This is the body of a robot's driven wheel, inside a moulded tyre of 200 mm outside diameter, 50 mm width and 8 mm thickness. A gearbox reaches into it from the inner side. Counted from that side, the gearbox has a 144 mm flange as far as 7 mm in, with screw heads to 13 mm, and a 100 mm case beyond. Its output face lies 34 mm in, with a 50 mm pilot and six M10 threads on an 80 mm circle. A hub cap is held from outside by three M4 screws on a 124 mm circle. The wheel carries up to 3 kN and transmits 110 N m at peak, indoors. Production is 600 wheels a year.

A deep ring with a disc near its outer side would waste most of a solid blank. Sand-cast iron comes close to shape, stays stiff under the tyre and turns well. At 600 a year a pattern is easily justified.

The rim is 184 mm outside and 8.5 to 10 mm thick, thickest at the disc, so the pattern draws from both sides. Inside, a radius of at least 82 mm clears the gearbox flange by 10 mm.

The disc's pad is 10 mm thick and starts 34 mm in, on the output face. It reaches a radius of 68 mm, which also gives the cap's M4 threads full depth. Outside the pad the disc thins to 8 mm, so the turned faces stand proud. At 110 N m each of the six M10 joints passes on 110 / (0.04 x 6) = 460 N, easily held by friction. The pilot bore is turned to centre the wheel.

The part in build123d (millimetres):

```python
"""Wheel core."""

from build123d import *

LEAD_IN = 0.5
CLEARANCE = {3: 3.4, 4: 4.5, 5: 5.5, 6: 6.6, 8: 9, 10: 11}
CAP_PCD = 124
WHEEL_R = 100
WHEEL_W = 50
TREAD_T = 8
CORE_R = WHEEL_R - TREAD_T
HUB_Z, HUB_T, HUB_PAD_R, HUB_PILOT, HUB_PCD = 34, 10, 68, 50, 80


def half_section(*points):
    """The section of a round piece, as (radius, z)."""
    with BuildSketch(Plane.XZ) as section:
        Polygon(*points, align=None)
    return section.sketch


def mouths(part, d):
    """The round edges of that diameter, from the lowest up."""
    return part.edges().filter_by(GeomType.CIRCLE).filter_by(lambda e: abs(e.radius - d / 2) < 0.001).sort_by(Axis.Z)


CORE_SECTION = [(HUB_PILOT / 2, HUB_Z), (HUB_PAD_R, HUB_Z), (HUB_PAD_R + 3, HUB_Z + 1), (CORE_R - 13, HUB_Z + 1), (CORE_R - 10, HUB_Z - 2), (CORE_R - 8.5, 0), (CORE_R, 0),
                (CORE_R, WHEEL_W), (CORE_R - 9, WHEEL_W), (CORE_R - 10, HUB_Z + HUB_T + 2), (CORE_R - 13, HUB_Z + HUB_T - 1), (HUB_PAD_R + 3, HUB_Z + HUB_T - 1),
                (HUB_PAD_R, HUB_Z + HUB_T), (HUB_PILOT / 2, HUB_Z + HUB_T)]

with BuildPart() as core:
    revolve(half_section(*CORE_SECTION), Axis.Z)
    chamfer(mouths(core, HUB_PILOT)[0], LEAD_IN)
    with PolarLocations(HUB_PCD / 2, 6):
        Hole(CLEARANCE[10] / 2)
    with PolarLocations(CAP_PCD / 2, 3, 30):
        Hole(2)

result = core.part
```
